On each side of a cable stripper a sheet-metal guard of about 2.5 kg covers the drive. A strap holds it in front. This lug, one on each side of the machine, holds it at the rear.

- It sits on the outer face of the stand's rear leg, which is 40 mm wide and painted after all welding. The head's side frame stands on the leg, flush with that face.
- The guard's inner wall lies 6 mm outside the leg's outer face.
- The outer faces of the left and right legs are 380 mm apart. The head's feed plate, also 380 mm wide, is pushed on from behind between the two lugs; its lower edge ends 3 mm above the leg's top.
- Two M8 bolts enter the guard from the inside, 48 and 68 mm behind the leg's rear face and 12 mm above the leg's top.
- On the left side another guard lies against the leg, up to 48 mm below its top.
- The same piece must fit left and right.
- The guard comes off for every blade change, so a spanner must reach the bolts.
- 600 a year.

Everything here lies in one plane, so the lug is a flat plate, cut by laser from S235 and welded to the leg. Its 6 mm thickness fills the gap between leg and guard exactly, and no spacer is needed. A flat plate can also be turned over, so one shape serves both sides.

The root covers 34 by 39 mm of the leg. It stops 6 mm short of the leg's front edge and of its top, which leaves room for a weld bead that does not touch the side frame above. Its lower edge is 45 mm below the leg's top, 3 mm clear of the other guard. A bead would fill that gap, so the lower edge is not welded.

Behind the leg the plate rises into an ear with two 9 mm holes and 14 mm of steel from their centres to the top and rear edges. The bolts stand well clear of the leg, where a spanner can turn. At about 25 N the guard hardly loads it.

The two ears stand 380 mm apart, so a feed plate of 380 mm has no play between them, and their paint alone makes it bind. The lug cannot give way, as its thickness fills the gap to the guard. The feed plate's designer is therefore asked to make that plate 378 mm wide, which leaves 1 mm on each side.

CAD program (CadQuery, mm):

```python
"""Guard lug. x runs to the rear and y up; the origin lies 60 in front of the leg's rear face, 12 above the leg's top and midway through the plate."""

import cadquery as cq

STAND_HALF = 190  # outer faces of legs, side frames and tray
STAND_REAR = 60
STAND_TOP = 600
LEG = 40
PLATE_CORNER = 4
GUARD_IN = 196
CHEEK_Y, LUG_BOLT_Y, LUG_BOLT_Z = 64, (108, 128), 612
LUG_EDGE, LUG_DROP, LUG_WELD = 14, 45, 6  # round the bolts, down the leg, and left free for the weld
CLEAR = {4: 4.5, 5: 5.5, 6: 6.6, 8: 9, 10: 11, 12: 13.5}

end, ear, step = LUG_BOLT_Y[1] + LUG_EDGE, CHEEK_Y + LUG_WELD, STAND_TOP - LUG_WELD
root, low, high = STAND_REAR - LEG + LUG_WELD, STAND_TOP - LUG_DROP, LUG_BOLT_Z + LUG_EDGE
outline = [(root, low), (CHEEK_Y, low), (end, LUG_BOLT_Z - LUG_EDGE), (end, high), (ear, high), (ear, step), (root, step)]
lug = (
    cq.Workplane("XY")
    .polyline([(y, z - LUG_BOLT_Z) for y, z in outline])
    .close()
    .extrude((GUARD_IN - STAND_HALF) / 2, both=True)
    .edges("|Z")
    .fillet(PLATE_CORNER)
    .faces(">Z")
    .workplane(origin=(0, 0, 0))
    .pushPoints([(y, 0) for y in LUG_BOLT_Y])
    .hole(CLEAR[8])
)

result = lug
```
